A robot's carriage climbs a steel column on chains. Should they break, a spring swings a latch nose toward the column, and something there must catch it at any height. Design that catch. Datum: the column's front face and the middle plane of the nose.
- Nose 15 mm wide; in normal running it passes 15 mm from the face, and when released it swings in to the face.
- Travel 1,500 mm.
- No more than 50 mm from one catch to the next.
- Catch load estimated at 40 kN downward, once.
- Fixed parts begin 25 mm to one side, a moving chain 41 mm to the other. The clamp that ties the chain to the carriage begins at 23 mm on the chain's side and passes 4 mm from the face.
- The column is a weldable steel tube.
- 100 a year.

A row of single teeth would mean dozens of small parts to place and weld. One flat bar with windows does the same, and a laser cuts it in one go.

The bar is 10 mm thick, so the passing nose clears it by 5 mm. Windows 20 mm wide give the nose 2.5 mm on each side; they are 30 mm high with rungs of 15 mm, a pitch of 45 mm. Thirty-four windows cover 1,530 mm, and the bar is 1,545 mm long and 40 mm wide.

A rung must carry the catch. It shears at both ends at 40,000/(2 x 15 x 10) = 133 MPa. As a built-in beam over 20 mm it bends at 40,000 x 20/8/375 = 267 MPa. S235 would yield there, so the bar is S355. It lies flat on the column and is welded to it. At 40 mm wide it clears the fixed parts by 5 mm and the chain's clamp by 3 mm. A fillet weld with 5 mm legs is only 2 mm high where the clamp begins, so the clamp passes over it.

CAD program (build123d, mm):

```python
"""Latch bar."""

from build123d import *

LATCH_BAR_W = 40
LATCH_BAR_T = 10
LATCH_WINDOW = (20, 30)
LATCH_RUNG = 15
LATCH_WINDOWS = 34

pitch = LATCH_WINDOW[1] + LATCH_RUNG
length = LATCH_WINDOWS * pitch + LATCH_RUNG
with BuildPart() as piece:
    with BuildSketch():
        with Locations((0, length / 2)):
            Rectangle(LATCH_BAR_W, length)
            with GridLocations(0, pitch, 1, LATCH_WINDOWS):
                RectangleRounded(*LATCH_WINDOW, 1, mode=Mode.SUBTRACT)
    extrude(amount=LATCH_BAR_T)

result = piece.part
```
